Sixty times a year, a 13 inch monitor of about 3 kg with its case has to be held on top of a robot's control cabinet. It leans back 35° from upright so that a standing worker can read it. The centre of its VESA 75 pattern (four M4 threads, 75 mm apart each way) lies 81 mm above the cabinet's flat top and 25 mm ahead of the top's rear edge. The case reaches 98 mm above and below that centre along its slope. Screws can be reached from under the top before it is fitted. Someone may push the monitor's upper edge with 100 N, and the place gets misted.

One bend is enough: a plate along the monitor's back and a foot on the cabinet. The foot runs backward, under the leaning monitor, where it supports the weight and stays out of the worker's way. It is 64 mm long and ends 18 mm before the top's rear edge.

The push at the upper edge acts 197 mm from the bend, so it sees 19.7 N m. Aluminium of 3 mm and 140 mm width has 210 mm³ there, which gives 94 MPa, about half of what 5052-H32 bears before it yields.

The sloping plate is 155 mm long, and its 4.5 mm holes are centred 99 mm up from the bend. The foot has four holes for pressed-in M5 nuts, 90 × 28 mm apart. The screws come from below through the cabinet's top, so none show outside. It is laser cut, bent, tumbled and powder coated.

CAD program (CadQuery, mm):

```python
"""Monitor stand. The origin is on the cabinet's top, at the corner of the bend, 82 mm ahead of the top's rear edge; Y runs backward and Z up."""

import math
import cadquery as cq

RIGHT = cq.Vector(1, 0, 0)
CLEAR = {3: 3.4, 4: 4.5, 5: 5.5, 6: 6.6, 8: 9, 10: 11}
CLINCH = {4: (5.4, 7.9, 2), 5: (6.4, 8.7, 2), 6: (8.7, 11, 4)}  # hole, body, height
THICK = 3
CABINET_H = 585
MONITOR_CASE = (340, 196, 32)
MONITOR_LEAN = 35
MONITOR_AT = (190, 604.5)
VESA = 75
STAND_W, STAND_RISE, STAND_FOOT, STAND_SCREWS = 140, 155, 64, [(x, y) for x in (-45, 45) for y in (24, 52)]
LEAN = math.radians(MONITOR_LEAN)

slope, normal = cq.Vector(0, math.sin(LEAN), math.cos(LEAN)), cq.Vector(0, -math.cos(LEAN), math.sin(LEAN))
middle = MONITOR_CASE[1] / 2 + (MONITOR_AT[1] - CABINET_H) / math.cos(LEAN) - MONITOR_CASE[2] * math.tan(LEAN)

# The bend has an inside radius of THICK
turn = math.pi / 2 + LEAN
setback = 2 * THICK * math.tan(turn / 2)
top = slope * STAND_RISE
bend = slope * setback
inward = normal * -THICK

stand = (
    cq.Workplane("YZ")
    .moveTo(top.y, top.z)
    .lineTo(bend.y, bend.z)
    .tangentArcPoint((setback, 0), relative=False)
    .lineTo(STAND_FOOT, 0)
    .lineTo(STAND_FOOT, THICK)
    .lineTo(setback, THICK)
    .tangentArcPoint((bend.y + inward.y, bend.z + inward.z), relative=False)
    .lineTo(top.y + inward.y, top.z + inward.z)
    .close()
    .extrude(STAND_W / 2, both=True)
)

# Monitor screws
stand = (
    stand.copyWorkplane(cq.Workplane(cq.Plane(slope * middle, RIGHT, normal)))
    .rarray(VESA, VESA, 2, 2)
    .hole(CLEAR[4], THICK)
)

# Clinch nuts in the foot
stand = (
    stand.copyWorkplane(cq.Workplane("XY", origin=(0, 0, THICK)))
    .pushPoints(STAND_SCREWS)
    .hole(CLINCH[5][0], THICK)
)

result = stand
```
